- Covers a satellite receiver and compass on a drone's mast, and keeps rain and spray off them.
- Datum: the joint with the base below, z up.
- Base: 34 mm outside diameter. Its centring lip is 31.2 mm across and rises 1.2 mm above the joint.
- The receiver is 18 x 18 mm and its top reaches z 3.
- Satellite signals pass through this part; metal would block them.
- It is bonded in place, and must come off again for repair.
- 100 are needed each year.

Signals have to pass, so the cap is plastic: PA12, laser-sintered because 100 a year do not carry a mould, and sealed with epoxy paint against water in its pores.

It is a shallow dome 34 mm across and 7 mm high, with 1.2 mm walls. The 31.6 mm bore slips over the base's lip with 0.2 mm all round, which leaves room for a soft bond that a knife can cut.

The outer edge is rounded to 6.5 mm. A dish 14 mm wide and 0.6 mm deep marks the top. The wall is thickened beneath it, so at least 1.2 mm remains there. The inside is then 5.2 mm above the joint at its lowest, 2.2 mm clear of the receiver.

The part in CadQuery (millimetres):

```python
"""Mast cap."""

import cadquery as cq

HEAD_D = 34
HEAD_H = 14
HEAD_EDGE = 6.5
HEAD_WALL = 1.2
HEAD_DISH_D = 14


def rounded_end(radius, depth, edge):
    """A drum on z = 0 whose top edge is rounded."""
    return cq.Workplane("XY").circle(radius).extrude(depth).faces(">Z").edges().fillet(edge)


def head_half():
    """Half of the mast head's shell, open at z = 0."""
    return rounded_end(HEAD_D / 2, HEAD_H / 2, HEAD_EDGE).cut(
        rounded_end(HEAD_D / 2 - HEAD_WALL, HEAD_H / 2 - HEAD_WALL, HEAD_EDGE - HEAD_WALL)
    )


boss = (
    cq.Workplane("XY", origin=(0, 0, HEAD_H / 2))
    .circle(HEAD_DISH_D / 2 + 1)
    .extrude(-(HEAD_WALL + 0.6))
)
dish = cq.Workplane(
    obj=cq.Solid.makeCone(
        HEAD_DISH_D / 2 - 1, HEAD_DISH_D / 2, 0.6, pnt=cq.Vector(0, 0, HEAD_H / 2 - 0.6)
    )
)
cap = head_half().union(boss).cut(dish)

result = cap
```
